- Job: cover the top and upper outside of a steel rail wall on a linear slide, and narrow the gap under the table that passes above.
- Datum: the wall's top outer edge. The wall is 6 mm thick and 150 mm long, between two end blocks that stand higher.
- From 10.4 mm below the datum the wall slopes out by 1 mm. The strip's outside must lie flush with that lower face.
- Two M2.5 tapped holes in the wall's outer face, 50 mm apart about mid-length, 2.4 mm below the datum.
- The table passes 3.3 mm above the datum; a carriage runs 0.6 mm inside the wall's inner face.
- No load but handling. Two per slide, 2,000 a year.

Flush with a face 1 mm out means a wall 1 mm thick, so the strip is a thin angle: one leg 7 mm wide over the wall's top, the other 10.5 mm high down its outside. The top leg ends level with the wall's inner face and stays clear of the carriage. It leaves 2.3 mm under the table. The outer leg stops 0.9 mm above the slope, so the strip seats on the top and not on the slope.

An angle of constant section suits extrusion in 6063. It is sawn to 149 mm, which leaves 0.5 mm to each end block, and its free corners are rounded to 2 mm.

The screws are countersunk to keep the side flush. In 1 mm of metal the 5.1 mm countersink runs right through, so the cone of each head also needs a small chamfer at the wall's tapped hole.

The model, in CadQuery:

```python
"""Side strip."""

import cadquery as cq

CLEARANCE = {2.5: 2.9, 3: 3.4, 4: 4.5}
RAIL_L = 150
WALL_TOP = 5.2
STRIP_L, STRIP_H, STRIP_W, STRIP_T, STRIP_R, STRIP_EDGE = 149, 10.5, 7, 1, 2, 0.5
STRIP_SCREW_PITCH = 50
STRIP_SCREW_Z = 2.8
STRIP_CSK = 5.1
STRIP_HOLE_Z = STRIP_SCREW_Z - WALL_TOP - STRIP_T
SIDES = (-1, 1)

STRIP_X = [RAIL_L / 2 + s * STRIP_SCREW_PITCH / 2 for s in SIDES]


def strip_section():
    """The outer corner lies at the origin."""
    return [(0, -STRIP_H), (STRIP_T, -STRIP_H), (STRIP_T, -STRIP_T), (STRIP_W, -STRIP_T), (STRIP_W, 0), (STRIP_EDGE, 0), (0, -STRIP_EDGE)]


strip = (
    cq.Workplane("YZ")
    .polyline(strip_section())
    .close()
    .extrude(STRIP_L / 2, both=True)
    .edges("(|Y and <Z) or (|Z and >Y)")
    .fillet(STRIP_R)
    .copyWorkplane(cq.Workplane("XZ"))
    .pushPoints([(x - RAIL_L / 2, STRIP_HOLE_Z) for x in STRIP_X])
    .cskHole(CLEARANCE[2.5], STRIP_CSK, 90, depth=STRIP_T)
)

result = strip
```
